The turning shoulder of our robot arm is open at the back, because its motor goes in that way. Close it with something a technician can take off. Measure back from the vertical turning axis and up from the floor.

The opening's flat face is 66 mm behind the axis. Its outline is 200 mm wide and 278 mm high at the top, with 34 mm radii on the upper corners. Below, a sill reaches up to 189 mm, and a skirt that turns with it has its top at 185 mm. M4 threads, 8 mm deep, sit at ±88 mm, 200 and 240 mm high. The front of the shoulder swings at 158 mm radius; stay inside that. When the arm leans fully back, its back, a shallow arc of 763 mm radius, hangs 284 mm high over the opening's face and 272 mm high at 136 mm behind the axis. A squeezed stop lets it down 5 mm more at the face and 8 mm more at 136 mm. It's in the customers' view. 300 a year, 900 in all.

The arm's back decides the roofline. The hood starts flush with the shoulder at 278 mm and slopes to 249 mm at its rear, 136 mm behind the axis. At the tightest place, the hood's front edge, about 6 mm remain under the leaning arm, and about 1 mm with the stop squeezed. The sides taper from 200 to 124 mm wide, so the rear corners swing at about 151 mm, inside the 158 allowed.

A visible, curved shell for 900 arms suits injection moulding in PC-ABS V0, then paint. The wall is 3 mm. Everything is drawn along one direction, straight back. The floor rises about 2.4 mm toward the rear as draft, and the four screw wells run the same way, so a plain two-part mould is enough.

Each screw bears on 3.5 mm of plastic close to the seat, at the bottom of a deep well. The floor starts 186 mm up, 1 mm above the skirt, and closes against the sill.

The part in CadQuery (millimetres):

```python
"""Motor hood."""

import math
import cadquery as cq

COVER_WALL, COVER_GRIP = 3, 3.5
MOULD_DRAFT = math.tan(math.radians(1))
MOULD_FILLET = 1.5  # inside a cover, where its walls meet
CLEAR = {2.5: 2.9, 3: 3.4, 4: 4.5, 5: 5.5, 6: 6.6}
COVER_CLEAR = {**CLEAR, 3: 3.6}  # M3 would be ISO 273 coarse; this hood's M4 holes keep 4.5
CAP_HEAD = {3: (5.5, 2.5), 4: (7, 3), 5: (8.5, 4), 6: (10, 5)}  # ISO 4762: head, key

BASE_RADIUS = 100
TURRET_TOP = 278
TURRET_REAR = 66
TURRET_EDGE = 34
SKIRT_TOP = 185
HOOD = [(TURRET_REAR, BASE_RADIUS, TURRET_TOP), (90, 98, 272), (112, 92, 266), (128, 80, 259), (136, 62, 249)]  # behind the turning axis, half width, top
HOOD_SCREWS = [(side * 88, z) for side in (1, -1) for z in (200, 240)]
HOOD_M = 4


def flared_pegs(d, level):
    """Drafted pegs at the hood's screws, widening to the rear."""
    peg = cq.Solid.makeCone(d / 2, d / 2 + 80 * MOULD_DRAFT, 80, cq.Vector(0, 0, 0), cq.Vector(0, 0, -1))
    return (
        cq.Workplane("YZ", origin=(-level, 0, 0))
        .pushPoints(HOOD_SCREWS)
        .eachpoint(lambda loc: peg.moved(loc), True)
    )


def hood_body(wall=0):
    sections = []
    for k, (behind, half, top) in enumerate(HOOD):
        level = behind - wall * (k / (len(HOOD) - 1) if k else 0.3)
        bottom = SKIRT_TOP + 1 + wall + 2 * MOULD_DRAFT * (behind - TURRET_REAR)
        w, h, r = half - wall, top - wall, TURRET_EDGE - wall
        arch = (
            cq.Workplane("YZ", origin=(-level, 0, 0))
            .moveTo(-w, bottom)
            .lineTo(w, bottom)
            .lineTo(w, h - r)
            .threePointArc((w - r + r * math.sqrt(0.5), h - r + r * math.sqrt(0.5)), (w - r, h))
            .lineTo(r - w, h)
            .threePointArc((r - w - r * math.sqrt(0.5), h - r + r * math.sqrt(0.5)), (-w, h - r))
            .close()
        )
        sections.append(arch.val())
    return cq.Workplane(obj=cq.Solid.makeLoft(sections))


# The room under the hood, less a boss round each well
room = hood_body(COVER_WALL).faces("<Z").edges("not(>X)").fillet(MOULD_FILLET)
hollow = room.cut(flared_pegs(CAP_HEAD[HOOD_M][0] + 5.5, TURRET_REAR - 2))

# A well and a hole for each screw
wells = flared_pegs(CAP_HEAD[HOOD_M][0] + 2, TURRET_REAR + COVER_GRIP)
holes = (
    cq.Workplane("YZ", origin=(-(TURRET_REAR - 1), 0, 0))
    .pushPoints(HOOD_SCREWS)
    .circle(COVER_CLEAR[HOOD_M] / 2)
    .extrude(-(COVER_GRIP + 1))
)

result = hood_body().cut(wells).cut(holes).cut(hollow)
```
